A position feedback shaft ends in a flat tongue, 2.9 mm thick and 8 mm wide, that stands in a 4 mm wide, 4 mm deep slot across the top of a valve's shaft. Any play between them shows up as a positioning error, so a small part has to take it up in both directions of turning. From the slot's floor, the tongue's tip is at 1.35 mm and the shoulder above the tongue at 6.2 mm. The tongue sits off centre, 0.25 mm from one wall and 0.85 mm from the other. Only the friction of a sealed 8 mm shaft is transmitted. The part must stay on the tongue when the unit is lifted off. Outdoor air, -20 to 70 C; 3,000 a year.

The part has to be a spring and has 0.25 mm on one side to live in, so I bend it from 0.25 mm strip of 301 spring stainless, 6.5 mm wide. It is a U that slips over the tongue from below.

One leg is nearly flat and fills the narrow gap, so the tongue always bears toward the same wall. The other leg bows out across the 0.85 mm gap. Both tips lean in by 0.15 mm, so they grip the tongue. They stand 2.6 mm apart and have no lead-in, so they are spread by hand as the clip goes on. The tongue then keeps them apart, which tilts the bow out to roughly 0.07 mm past the slot's wall; that is the preload. Its force is to be measured on samples.

Held by its grip alone, the clip would stay behind in the slot when the unit is lifted off. Taken as a beam on a 5.8 mm span, the bow presses on the slot's wall with about 28 N. Half of that and the tips' own 2 N reach the tongue, 16 N in all; the rest goes through the foot to the other wall. So the slot holds the clip harder than the tongue does, and I have the flat leg glued to the tongue with a thin film of retaining compound and its activator, over the 6.5 x 4.6 mm that they share. Even at a friction coefficient of 0.5, the two walls drag on the clip with only 28 N, or about 1 N/mm2 on those 30 mm2; the compound bears several times that on stainless steel. It has to set before the unit is first put on the valve, or it could bond the clip to the slot as well.

The clip is 5.9 mm high, which leaves 0.1 mm above the slot's floor and 0.2 mm under the shoulder. The bends at its foot have a 1 mm inner radius and lie below the tongue's tip.

The part in CadQuery (millimetres):

```python
"""Tongue clip. z = 0 is its underside, 0.1 mm above the slot's floor; x = 0 is the middle of the slot. The flat leg is glued to the tongue."""

import cadquery as cq

SLOT_W = 4  # VDI/VDE 3845 slot, 4 x 4
TONGUE_T, TONGUE_CLIP_T, TONGUE_CLIP_W, TONGUE_CLIP_H, TONGUE_CLIP_BEND = 2.9, 0.25, 6.5, 5.9, 1
TONGUE_X = TONGUE_CLIP_T + (TONGUE_T - SLOT_W) / 2


def tongue_clip_line():
    """The middle of the strip: a flat leg, and a bowed one that presses the tongue over to it in the valve shaft's slot."""
    t, wall, tongue = TONGUE_CLIP_T, (SLOT_W - TONGUE_CLIP_T) / 2, TONGUE_X + (TONGUE_T + TONGUE_CLIP_T) / 2
    points = [(0.15 - wall, TONGUE_CLIP_H), (-wall, t / 2), (tongue, t / 2), (wall + 0.03, TONGUE_CLIP_H / 2), (tongue - 0.15, TONGUE_CLIP_H)]
    return [cq.Vector(x, 0, z) for x, z in points]


def offset_line(points, distance):
    """The corners of the line moved sideways, outward for a positive distance."""
    normals = [(b - a).normalized().cross(cq.Vector(0, -1, 0)) for a, b in zip(points, points[1:])]
    normals = [normals[0], *normals, normals[-1]]
    return [p + (m + n) * (distance / (1 + m.dot(n))) for p, m, n in zip(points, normals, normals[1:])]


outer = offset_line(tongue_clip_line(), TONGUE_CLIP_T / 2)
inner = offset_line(tongue_clip_line(), -TONGUE_CLIP_T / 2)

# Every bend turns the same way, so the inner face has the bend radius throughout
profile = cq.Wire.assembleEdges(
    [
        *cq.Wire.makePolygon(outer).fillet(TONGUE_CLIP_BEND + TONGUE_CLIP_T).Edges(),
        cq.Edge.makeLine(outer[-1], inner[-1]),
        *cq.Wire.makePolygon(inner).fillet(TONGUE_CLIP_BEND).Edges(),
        cq.Edge.makeLine(inner[0], outer[0]),
    ]
)

result = cq.Workplane("XZ").add(profile).toPending().extrude(TONGUE_CLIP_W / 2, both=True)
```
